- Closes a 5 L water can and brings all its connections through one piece. 300 a year.
- Can: DIN 61 neck, 48 mm bore. A bought screw ring with a 46 mm hole presses the cap down on a flat seal, 47 x 56 x 2 mm.
- The ring must turn without turning the cap, or the hoses twist.
- Above: a suction barb, M5 thread 4.5 long, 8 mm hexagon; a return barb, M10 x 1 thread 8 long, 14 mm hexagon.
- Below: a rigid 6 mm PVC suction tube with a 14 mm strainer; a float switch with an M8 stud 16 long, whose float is 17 mm across.
- All that hangs below must pass the neck together.
- Air must replace up to 60 ml/min of water, through a stick-on membrane 7.6 mm across.
- The return water carries a little ozone.

PVC stands the traces of ozone, can be tapped, and takes solvent cement for the suction tube. The cap is turned from bar, then drilled in a jig.

A 56 mm flange covers the seal and sits loose under the ring, which turns on it. A 47 mm spigot centres the cap in the 48 mm neck. Flange and spigot are 6 and 10 mm thick, and their 16 mm give the float's stud thread over its whole length.

The three fittings stand 120 degrees apart at a radius of 13 mm. There the float reaches 21.5 mm from the axis, inside the neck's 24, and the return hexagon's corners reach 21.1, inside the ring's 23. At 16 mm the float would catch in the neck.

The suction port opens below into a 6.1 mm socket, 7 deep, for the tube. A 2.5 mm vent lies between return and float, with space for its membrane.

The part in FreeCAD (millimetres):

```python
"""Tank cap."""

from math import cos, radians, sin

import FreeCAD as App
import Part
from FreeCAD import Vector

FEED_THREAD, RETURN_THREAD = 5, 10  # M5 and M10 x 1
LEAD_IN = 1
CAP_D, CAP_T, CAP_SPIGOT_D, CAP_SPIGOT_L, CAP_PORT_R, CAP_VENT_D = 56, 6, 47, 10, 13, 2.5
CAP_PORTS = {"suction": 180, "return": 60, "float": -60, "vent": 0}  # degrees
PICKUP_SOCKET_D = 6.1
PICKUP_SOCKET = 7
FLOAT_THREAD = 8
CAP_THREADS = {"suction": FEED_THREAD, "return": RETURN_THREAD, "float": FLOAT_THREAD}


def polar(r, degrees, centre=(0, 0)):
    return (centre[0] + r * cos(radians(degrees)), centre[1] + r * sin(radians(degrees)))


def cap_port(name):
    return polar(CAP_PORT_R, CAP_PORTS[name])


cap = Part.makeCylinder(CAP_D / 2, CAP_T)
cap = cap.fuse(Part.makeCylinder(CAP_SPIGOT_D / 2, CAP_SPIGOT_L, Vector(0, 0, -CAP_SPIGOT_L)))
cap = cap.removeSplitter()
rims = [
    e for e in cap.Edges
    if abs(e.CenterOfMass.z - CAP_T) < 1e-4 or abs(e.CenterOfMass.z + CAP_SPIGOT_L) < 1e-4
]
cap = cap.makeChamfer(LEAD_IN, rims)
for name, d in (*CAP_THREADS.items(), ("vent", CAP_VENT_D)):
    start = Vector(*cap_port(name), -CAP_SPIGOT_L - 1)
    cap = cap.cut(Part.makeCylinder(d / 2, CAP_SPIGOT_L + CAP_T + 2, start))
# socket for the pickup tube
start = Vector(*cap_port("suction"), -CAP_SPIGOT_L)
cap = cap.cut(Part.makeCylinder(PICKUP_SOCKET_D / 2, PICKUP_SOCKET, start))

result = cap
Part.show(result)
```
